The elbow of a robot arm swings in a fork and carries the drive that rolls the forearm. Datum: swing axis in the middle plane; x forward, y left, z up.

- Fork: cheeks at y -56 and +64. The left one comes in to +56 at the stop's ledge and beyond 95 mm from the axis, and is 1.5 deeper in the stop's track. Behind and below the axis, stay within 120 mm of it.
- Swing reducer, right: body Ø90, seated at y -37, inner end at y -9.5; flange Ø115, twelve M4 on Ø102.
- Bearing, left: 60 x 78 x 10, outer face at y 54.
- A stop plate 9.5 thick goes on the left side, held by an 8 mm dowel and two M5, all 74 mm from the axis.
- Roll reducer: axis along x at z 30; body Ø74, seated at x 92; flange Ø95, twelve M3 on Ø84.
- Roll motor: 40 mm square, 96 long, front face at x 44.5, axis at y 18, z -30. It enters from behind and needs cooling.
- Cables enter along the swing axis from the left and leave through the roll reducer. A bracket inside holds them.
- On the rear: a cover on four M3, and an M4 earth screw. On top: a lamp M12x1, and two M5 holes for the user's fittings.

Peak torques are 204 N m in swing and 53 N m in roll. 600 a year.

Two reducers at right angles, a motor and a cable passage must share one stiff shell. A cored A356 sand casting gives that hollow form; its seats are then bored and its outside painted.

The sides are faced at y = ±54. That leaves 2 mm to the right cheek and 10 on the left, where the 9.5 mm stop fits and swings 2 mm clear of the floor of its track. A thickened pad there takes the stop's dowel and screws.

The roll axis runs above the swing axis, so the motor fits below it in a rounded belly. The rear is open at x = -66, wide enough for the motor to slide in. Machined seats inside carry the motor's plate on both sides and draw its heat into the casting.

The large bore for the swing reducer also gives access to the roll belt before that reducer goes in. A rib under the roof takes a cable bracket.

The model, in CadQuery:

```python
"""Elbow housing."""

import math
import cadquery as cq

J4_RISE = 30
LEFT, RIGHT = 1, -1
STOCK, DRAFT, LEAD_IN = 2, 1.2, 0.5
PRESS = 0.02
COOLING_PLATE = 3.42
PITCH = {3: 0.5, 4: 0.7, 5: 0.8, 6: 1, 8: 1.25, 10: 1.5, 12: 1}
REDUCER = {  # seat is measured back from the output face
    "J3": dict(od=115, pcd=102, n=12, m=4, body=90, seat=21),
    "J4": dict(od=95, pcd=84, n=12, m=3, body=74, seat=19),
}
PILOT_DEPTH = 2
BELT = {"J4": (3, 30, 48, 243)}  # pitch, small and large pulley, length
BEARING = {"J3": (60, 78, 10)}
SMALL_SLOTS = {"J4": [(48, -16), (73, -16), (-1, 25), (-13, 25)]}  # on both sides of the motor
TIE_HOLES = [(-12, -13), (-12, 13)]
ZERO_PIN, ZERO_PIN_AT = 4, {"J3": (0, 48)}  # at zero a pin goes through the left cheek into the next link
ZERO_MARK = {"J4": (97, 124)}  # a hole on each side of the seam, for a gauge with two pins
J3_INNER = {RIGHT: 56, LEFT: 64}
STOP = {  # screws and dowels: radius, and angle in the link
    "J3": dict(thick=9.53, middle=20, screws=[(74, 8), (74, 32)], m=5, dowels=[(74, 20)], dowel=(8, 20))}
ELBOW_REAR = -66
ELBOW_FRONT = 102.5
ELBOW_Y = 54
ELBOW_R = 63.5
J4_X = 111
ELBOW_ROWS = [  # station, bottom, top, half width, fullness below and above
    (-71, -62, 78, 52, 6, 6), (-40, -63, 88, 52, 6, 5), (0, -60, 90, 52, 6, 4.2), (45, -44, 88, 52, 5, 3.8), (85, -27, 86, 52, 4.2, 3.6), (107, -25, 85, 52, 4, 3.6)]
BELLY = [(48, -30, 36), (40, 0, 30), (-10, -30, 30)]
ELBOW_ROOM, ELBOW_ROOM_Y = [(48, -28, 30), (66, 66, 10), (-15, 61, 20), (-85, 55, 10), (-85, -44, 10)], (-26, 40)
ELBOW_COVER_SCREWS = [(y, z) for y in (-46, 46) for z in (-28, 38)]
J4_MOTOR_Y, LAMP_AT = 18, (-10, -18, 88)
J4_LEDGE = (29.5, 39.5, 11, 50)  # carries the J4 motor plate on the left
J4_SEAT = [(y, z, 5.5) for y, z in ((-7, -62), (-7, -31), (-15, -14), (-32, -14), (-32, -62))]  # carries it on the right and takes the motor's heat
ELBOW_RIB = (42, 52, 19, 56)  # under the roof, for the cable bracket: from and to in x, its left end and its lower edge
ELBOW_PAD, ELBOW_PAD_AT = 13, (30, 18, 90.5)  # for the user's fittings
J4_MOTOR_X = 44.5
PLATE_STOCK_X = J4_MOTOR_X + COOLING_PLATE - STOCK
EARTH_POINT = {"elbow": (ELBOW_REAR, -35, 54)}  # bare face for the lug of the bonding lead


def polar(r, angle, centre=(0, 0)):
    return centre[0] + r * math.cos(math.radians(angle)), centre[1] + r * math.sin(math.radians(angle))


def flank(side, y, at=(0, 0)):
    return cq.Workplane(cq.Plane((at[0], side * y, at[1]), (1, 0, 0), (0, side, 0)))


def front(x, y=0, z=0):
    return cq.Workplane(cq.Plane((x, y, z), (0, 1, 0), (1, 0, 0)))


def rear(x, y=0, z=0):
    return cq.Workplane(cq.Plane((x, y, z), (0, -1, 0), (-1, 0, 0)))


def up(x, y, z):
    return cq.Workplane("XY", origin=(x, y, z))


def ring(pcd, n):
    return [polar(pcd / 2, 180 / n + 360 * k / n) for k in range(n)]


def pitch_radius(pitch, teeth):
    return teeth * pitch / (2 * math.pi)


def centres(axis):
    """The distance between the pulleys that the belt's length gives."""
    pitch, small, large, length = BELT[axis]
    r1, r2, c = pitch_radius(pitch, small), pitch_radius(pitch, large), length / 3
    for _ in range(20):
        a = math.asin((r1 - r2) / c)
        c = (length - r1 * (math.pi + 2 * a) - r2 * (math.pi - 2 * a)) / (2 * math.cos(a))
    return c


def run_of(axis, offset):
    return math.sqrt(centres(axis) ** 2 - offset ** 2)


def outline(face, circles, grow=0):
    """Draws a band laid anticlockwise round circles (x, y, r)."""
    circles = [(x, y, r + grow) for x, y, r in circles]
    if len(circles) == 1:
        x, y, r = circles[0]
        return face.moveTo(x, y).circle(r)
    pairs = zip(circles, circles[1:] + circles[:1])
    normals = [math.degrees(math.atan2(v - y, u - x) - math.acos((r - s) / math.hypot(u - x, v - y))) for (x, y, r), (u, v, s) in pairs]
    for k, (x, y, r) in enumerate(circles):
        first, sweep = normals[k - 1], (normals[k] - normals[k - 1]) % 360
        start, middle, end = (polar(r, first + turn, (x, y)) for turn in (0, sweep / 2, sweep))
        face = face.lineTo(*start) if k else face.moveTo(*start)
        face = face.threePointArc(middle, end)
    return face.close()


def oblong(x0, x1, y0, y1, r):
    return [(x1 - r, y0 + r, r), (x1 - r, y1 - r, r), (x0 + r, y1 - r, r), (x0 + r, y0 + r, r)]


def strip(x0, x1, half, r):
    return oblong(x0, x1, -half, half, r)


def block(x0, x1, y0, y1, z0, z1):
    return up(x0, y0, z0).box(x1 - x0, y1 - y0, z1 - z0, centered=False)


def drafted(face, circles, height, grow=0):
    """An outline raised with draft."""
    return outline(face, circles, grow).extrude(height, taper=DRAFT)


def lens(circles, half, edge):
    """A side view that holds at y = +-half, and swells by its draft to the parting at y = 0."""
    one = drafted(flank(RIGHT, 0), circles, half, half * math.tan(math.radians(DRAFT)))
    one = one.faces("<Y").edges().fillet(edge)
    return one.union(one.mirror("XZ"))


def beyond(at, way, half):
    """What lies outside the machining stock of a face that runs across the parting."""
    rise = math.tan(math.radians(DRAFT))
    ridge = STOCK - 0.5 + half * rise
    gable = [(0, ridge), (150, ridge - 150 * rise), (150, 60), (-150, 60), (-150, ridge - 150 * rise)]
    return up(0, 0, -400).polyline([(at + way * out, y) for y, out in gable]).close().extrude(800)


def last_before(values, value):
    """The index of the last of the rising values that isn't above value."""
    return sum(v <= value for v in values) - 1


def section(x, low, high, half, n_low, n_high):
    """A limb's outline at x: low to high in y, +-half in z. n: 2 is an ellipse, 6 nearly square. Both halves lean in from the parting."""
    middle, reach, edges = (low + high) / 2, (high - low) / 2, []
    lean = half * math.tan(math.radians(1.5))
    for way in (1, -1):
        fine = []
        for k in range(401):
            c, s = math.cos(k * math.pi / 400), math.sin(k * math.pi / 400)
            power = 2 / (n_high if c > 0 else n_low)
            rise = s ** power if 0 < k < 400 else 0
            fine.append(cq.Vector(x, middle + (reach - lean * rise) * math.copysign(abs(c) ** power, c), way * half * rise))
        run = [0]
        for a, b in zip(fine, fine[1:]):
            run.append(run[-1] + (b - a).Length)
        points = [fine[0]]
        for k in range(1, 16):
            s = run[-1] * k / 16
            i = last_before(run, s)
            points.append(fine[i] + (fine[i + 1] - fine[i]) * ((s - run[i]) / (run[i + 1] - run[i])))
        points.append(fine[-1])
        ends = [cq.Vector(0, -lean, turn * way * half).normalized() * (run[-1] / 16) for turn in (1, -1)]
        edges.append(cq.Edge.makeSpline(points, tangents=ends, parameters=list(range(17)), scale=False))
    return cq.Wire.assembleEdges(edges)


def limb(rows):
    """A smooth solid through the rows, lofted at even steps on curves that don't overshoot them."""
    level = cq.Location(cq.Plane.named("XZ"))
    steps = [b[0] - a[0] for a, b in zip(rows, rows[1:])]
    rates = [[(v - u) / h for u, v in zip(a, b)] for a, b, h in zip(rows, rows[1:], steps)]
    slopes = [rates[0], *([2 * p * q / (p + q) if p * q > 0 else 0 for p, q in zip(a, b)] for a, b in zip(rates, rates[1:])), rates[-1]]
    count, wires = max(round(sum(steps) / 22), 10), []
    for i in range(count + 1):
        x = rows[0][0] + i * sum(steps) / count
        k = min(last_before([r[0] for r in rows], x), len(steps) - 1)
        t, h = (x - rows[k][0]) / steps[k], steps[k]
        wires.append(section(*((1 + 2 * t) * (1 - t) ** 2 * a + t * (1 - t) ** 2 * h * p + t * t * (3 - 2 * t) * b + t * t * (t - 1) * h * q
                               for a, b, p, q in zip(rows[k], rows[k + 1], slopes[k], slopes[k + 1]))).moved(level))
    return cq.Workplane(obj=cq.Solid.makeLoft(wires))


def turned(face, spots, points):
    """Points (r, z) swung about z, at each of the spots on a face."""
    tool = cq.Workplane("XZ").polyline(points).close().revolve(360, (0, 0, 0), (0, 1, 0)).val()
    return face.pushPoints(spots).eachpoint(lambda place: tool.moved(place), True)


def pocket(face, circles, depth):
    return outline(face.workplane(offset=-depth), circles).extrude(depth + 1)


def recess(face, d, depth):
    return face.workplane(offset=-depth).circle(d / 2).extrude(depth + 1)


def seat(face, d, depth):
    """A fine bore with a lead-in."""
    return turned(face, [(0, 0)], [(0, -depth), (d / 2, -depth), (d / 2, -LEAD_IN), (d / 2 + 2 * LEAD_IN, LEAD_IN), (0, LEAD_IN)])


def point_of(d):
    return d / 2 * math.tan(math.radians(20))


def drilled(face, spots, d, depth):
    return turned(face, spots, [(0, -depth - point_of(d)), (d / 2, -depth), (d / 2, 1), (0, 1)])


def opened(face, spots, size, depth, d, deep):
    """A hole of the given size and depth, opened by a drill of diameter d that goes deeper."""
    return turned(face, spots, [(0, -deep - point_of(d)), (d / 2, -deep), (d / 2, -depth), (size / 2, -depth), (size / 2, 1), (0, 1)])


def reamed(face, spots, d, depth):
    return opened(face, spots, d, depth, round(d - 0.2, 1), depth + 1)


def tapped(face, spots, m, depth):
    return opened(face, spots, m, depth, round(m - PITCH[m] + 0.01, 1), depth + 2 * PITCH[m])


def reducer_seat(axis, output, mouth, depth, thread):
    """Room for the flange, pilot bore and threads of a reducer whose output face stands mouth above the casting."""
    r = REDUCER[axis]
    return [recess(output.workplane(offset=-mouth), r["od"] + 1, r["seat"] - mouth),
            seat(output.workplane(offset=-r["seat"]), r["body"], depth),
            tapped(output.workplane(offset=-r["seat"]), ring(r["pcd"], r["n"]), r["m"], thread)]


def elbow_skin():
    x, y, z = ELBOW_PAD_AT
    stop = STOP["J3"]
    pads = [(*polar(stop["dowels"][0][0], -stop["middle"] + angle), 9) for angle in (-18, 0, 18)]
    return (
        limb(ELBOW_ROWS)
        .union(lens(BELLY, 47, 9))
        .union(drafted(flank(RIGHT, 0), [(0, 0, ELBOW_R)], ELBOW_Y + STOCK, 1.2))
        .union(lens(oblong(x - ELBOW_PAD / 2, x + ELBOW_PAD / 2, z - 8, z, 1.5), y + ELBOW_PAD / 2, 1))
        .union(drafted(flank(LEFT, 0), [(0, 0, ELBOW_R), *pads], ELBOW_Y + STOCK, 1.2))
        .cut(beyond(ELBOW_REAR, -1, ELBOW_Y))
        .cut(beyond(ELBOW_FRONT, 1, ELBOW_Y))
    )


def elbow_room():
    y0, y1 = ELBOW_ROOM_Y
    return (
        outline(flank(RIGHT, -y1), ELBOW_ROOM).extrude(y1 - y0)
        .faces("|Y").edges().fillet(6)
        .cut(block(PLATE_STOCK_X, 90, J4_LEDGE[0], 50, *J4_LEDGE[2:]))
        .cut(outline(front(PLATE_STOCK_X), J4_SEAT).extrude(90 - PLATE_STOCK_X))
        .cut(block(*ELBOW_RIB[:2], -50, *ELBOW_RIB[2:], 90))
        .union(front(ELBOW_FRONT - 38, 0, J4_RISE).circle((REDUCER["J4"]["body"] - 6) / 2).extrude(48))
        .union(flank(RIGHT, 0).circle((REDUCER["J3"]["body"] - 6) / 2).extrude(ELBOW_Y + 8))
        .union(flank(LEFT, 0).circle((BEARING["J3"][0] + 2) / 2).extrude(ELBOW_Y + 8))
    )


def elbow_features():
    output, (_, outer, width), stop = J3_INNER[RIGHT] + PILOT_DEPTH, BEARING["J3"], STOP["J3"]
    (x, y, z), (_, edge, low, high) = ELBOW_PAD_AT, J4_LEDGE
    return [
        # sides
        block(-75, 95, ELBOW_Y, ELBOW_Y + 6, -75, 75),
        block(-75, 95, -ELBOW_Y - 6, -ELBOW_Y, -75, 75),
        # bearing seat, cable hole and zero pin
        seat(flank(LEFT, ELBOW_Y), outer - PRESS, width),
        recess(flank(LEFT, ELBOW_Y - width), outer - 5, 6),
        reamed(flank(LEFT, ELBOW_Y, ZERO_PIN_AT["J3"]), [(0, 0)], ZERO_PIN, 6),
        # stop screws and dowels
        tapped(flank(LEFT, ELBOW_Y), [polar(r, -angle) for r, angle in stop["screws"]], stop["m"], 11),
        reamed(flank(LEFT, ELBOW_Y), [polar(r, -angle) for r, angle in stop["dowels"]],
               stop["dowel"][0] - PRESS, math.ceil(stop["dowel"][1] - stop["thick"])),
        # motor plate seats
        pocket(rear(PLATE_STOCK_X), oblong(-10, 25, -53.5, 0, 10), STOCK),
        pocket(rear(PLATE_STOCK_X, edge), oblong(0, 22, low - 10, high + 10, 10), STOCK),
        # between the pads, and the pads
        pocket(up(x, 0, z + 0.5), strip(-ELBOW_PAD, ELBOW_PAD, y - ELBOW_PAD / 2, 6), 2),
        tapped(up(x, 0, z + 0.5), [(0, -y), (0, y)], 5, 8),
        # J4 zero mark
        drilled(up(ZERO_MARK["J4"][0], 0, ELBOW_ROWS[-2][2]), [(0, 0)], ZERO_PIN, 4),
        *reducer_seat("J3", flank(RIGHT, output), output - ELBOW_Y, 13, 13),
        # front
        block(ELBOW_FRONT, ELBOW_FRONT + 6, -62, 62, J4_RISE - 62, J4_RISE + 62),
        *reducer_seat("J4", front(J4_X, 0, J4_RISE), J4_X - ELBOW_FRONT, 28, 7),
        # cover face, cover screws and earth screw
        block(ELBOW_REAR - 6, ELBOW_REAR, -62, 62, -70, 80),
        tapped(rear(ELBOW_REAR), ELBOW_COVER_SCREWS, 3, 8),
        tapped(rear(*EARTH_POINT["elbow"]), [(0, 0)], 4, 8),
        # lamp
        recess(up(*LAMP_AT).workplane(offset=3), 18, 3),
        tapped(up(*LAMP_AT), [(0, 0)], 12, 10),
    ]


def elbow_jig_features():
    motor = rear(J4_MOTOR_X + COOLING_PLATE, J4_MOTOR_Y, J4_RISE - run_of("J4", J4_MOTOR_Y))
    bracket = rear(ELBOW_RIB[0], 0, ELBOW_RIB[3] - 6)
    return [
        # motor plate screws
        tapped(motor, [(v, u) for u, v in SMALL_SLOTS["J4"]], 4, 10),
        # cable bracket
        tapped(bracket, [(v, -u) for u, v in TIE_HOLES], 4, 11.5),
    ]


elbow = elbow_skin().cut(elbow_room())
for tool in elbow_features() + elbow_jig_features():
    elbow = elbow.cut(tool, clean=False)

result = elbow
```
